- The upper skin of a floor stand for a control console. The stand rests on this skin's front edge and on two castors at the rear.
- Datum: the front edge, on the floor. The stand is 385 mm deep and 480 mm wide, with a 3 mm plate closing each side.
- Castors with their mounting plate reach 76 mm above the floor, from 328 to 382 mm behind the front edge. They should be hidden from behind down to about 60 mm.
- Ballast of 20 mm bars lies under the skin: one layer from about 35 to 250 mm, and a second below it from about 110 mm.
- A hollow pedestal, 145 mm wide, stands on it from 195 to 360 mm. Cables rise through it and need a 40 mm grommet.
- Someone may press a button on the console with 100 N, 1 m up, backward and 32 degrees below level.
- 200 a year.

Ballast wants little height in front, and castors want more behind. A sloping top serves both: it rises from 20 to 113 mm and clears the castors' plate by about 20 mm.

One sheet does it with two bends. The front lip, 20 mm high, is the edge that the stand rests on. The rear flange drops from 113 to 58 mm and hides the castors' tops. Both flanges also stiffen the skin across its width, where the pedestal pushes on it.

I use 3 mm DC01, which folds with a 3 mm inside radius and takes the pedestal's weld without burning through. The width is 474 mm, so it fits between the side plates. The 40 mm cable hole sits 277 mm back, midway between the pedestal's front and rear walls. The blank is laser-cut and folded; paint follows once the side plates and the pedestal are welded on.

CAD program (CadQuery, mm):

```python
"""Plinth top. The floor is z = 0, the front edge lies at y = -1195, and x = 0 is the middle of the width."""

import math
import cadquery as cq

PLINTH_W = 480
PLINTH_T = 3
PLINTH_PROFILE = [(-1195, 0), (-1195, 20), (-810, 113), (-810, 58)]
PEDESTAL_FRONT, PEDESTAL_BACK = [(-1000, 67), (-948, 283), (-1062, 807)], [(-835, 107), (-988, 822)]
GROMMET_HOLE = 40

PLINTH_HOLE_Y = (PEDESTAL_FRONT[0][0] + PEDESTAL_BACK[0][0]) / 2
(front, z0), (back, z1) = PLINTH_PROFILE[1:3]
PLINTH_UP = cq.Vector(0, z0 - z1, back - front).normalized()


def on_plinth(y):
    return y, z0 + (z1 - z0) * (y - front) / (back - front)


def under_plinth(y):
    """The point at y on the underside of the sloping sheet."""
    slope = math.atan2(z1 - z0, back - front)
    return y, on_plinth(y)[1] - PLINTH_T / math.cos(slope)


width = PLINTH_W - 2 * PLINTH_T
outer_bends = PLINTH_PROFILE[1:3]
inner_bends = [under_plinth(front + PLINTH_T), under_plinth(back - PLINTH_T)]
inside = [
    (back - PLINTH_T, PLINTH_PROFILE[3][1]),
    *inner_bends[::-1],
    (front + PLINTH_T, PLINTH_PROFILE[0][1]),
]

# sheet bent with inside radius PLINTH_T
part = (
    cq.Workplane("YZ")
    .workplane(offset=-width / 2)
    .polyline(PLINTH_PROFILE + inside)
    .close()
    .extrude(width)
)
for bends, radius in ((inner_bends, PLINTH_T), (outer_bends, 2 * PLINTH_T)):
    for y, z in bends:
        part = part.edges(cq.selectors.NearestToPointSelector((0, y, z))).fillet(radius)

grommet = cq.Plane(origin=(0, *on_plinth(PLINTH_HOLE_Y)), xDir=(1, 0, 0), normal=PLINTH_UP)
part = part.cut(cq.Workplane(grommet).circle(GROMMET_HOLE / 2).extrude(-PLINTH_T))

result = part
```
